- Needed: 1,000 a year, two for each valve.
- It joins a small vacuum valve to an ISO-KF 50 line, and the valve hangs from it.
- Datum: the valve body's flat port face, on the bore axis.
- Valve body: 40 mm bore, with a socket 44 mm across and 1.5 mm deep. The flat face round it is 60 mm across.
- Line side: sealing face 10 mm above the datum. Standard KF 50 sizes: 75 mm outside, 3 mm rim, back sloping at 15° to a 55 mm neck, recess 52.2 by 2.5 mm for the centring ring. The line's bore is 50 mm.
- The clamp must reach behind the rim all round.
- Load: 30 Nm of bending from the pipework, in any direction.
- Vacuum to 1e-10 mbar, bake-out at 250 °C. No gap may trap gas on the vacuum side.

Everything here is round, so the flange is turned in one piece from 316L, which welds well and stands the bake.

- **Foot:** a 43.95 mm spigot, 1.5 mm long, centres itself in the socket with 0.05 mm of play. Its end meets the socket's floor at the 40 mm bore. The weld is made there, from inside, and closes the joint on the vacuum side.
- **Strength:** the spigot's wall is 2 mm. Its section modulus is about 2,620 mm³, so 30 Nm gives 30,000/2,620 = 11.5 MPa.
- **Clamp side:** rim, slope and recess follow KF 50. Between the body's face and the slope, 4.3 mm of straight 55 mm neck remains for the clamp's edge.
- **Bore:** a 50 mm mouth matches the line. A funnel 4 mm long then narrows it to 40 mm and ends 0.5 mm above the body's face, so the foot keeps its full wall.

The model, in CadQuery:

```python
"""Port flange. Heights count from the middle of the valve body, 13 mm below the datum; the line is up."""

from math import radians, tan
import cadquery as cq

BORE = 40  # the KF 50 ports funnel down to the gate of the DN 40 size
BOSS_FACE = 13
SOCKET_D, SOCKET_H = 44, 1.5  # centres a port flange
FIT = 0.05
KF_FACE, KF_D, KF_RIM, KF_TAPER = 23, 75, 3, 15
KF_RECESS_D, KF_RECESS_H, STUB_D = 52.2, 2.5, 55
KF_ROOT = KF_FACE - KF_RIM - (KF_D - STUB_D) / 2 * tan(radians(KF_TAPER))
MOUTH_D, MOUTH_H, FUNNEL_H = 50, 5.5, 4


def turned(*outline):
    """A solid of revolution about z, from (diameter, height) corners."""
    return (
        cq.Workplane("XZ")
        .polyline([(d / 2, z) for d, z in outline])
        .close()
        .revolve(360, (0, 0), (0, 1))
    )


foot = BOSS_FACE - SOCKET_H

result = turned(
    (BORE, foot), (SOCKET_D - FIT, foot), (SOCKET_D - FIT, BOSS_FACE), (STUB_D, BOSS_FACE),
    (STUB_D, KF_ROOT), (KF_D, KF_FACE - KF_RIM), (KF_D, KF_FACE),
    (KF_RECESS_D, KF_FACE), (KF_RECESS_D, KF_FACE - KF_RECESS_H), (MOUTH_D, KF_FACE - KF_RECESS_H),
    (MOUTH_D, KF_FACE - MOUTH_H), (BORE, KF_FACE - MOUTH_H - FUNNEL_H))
```
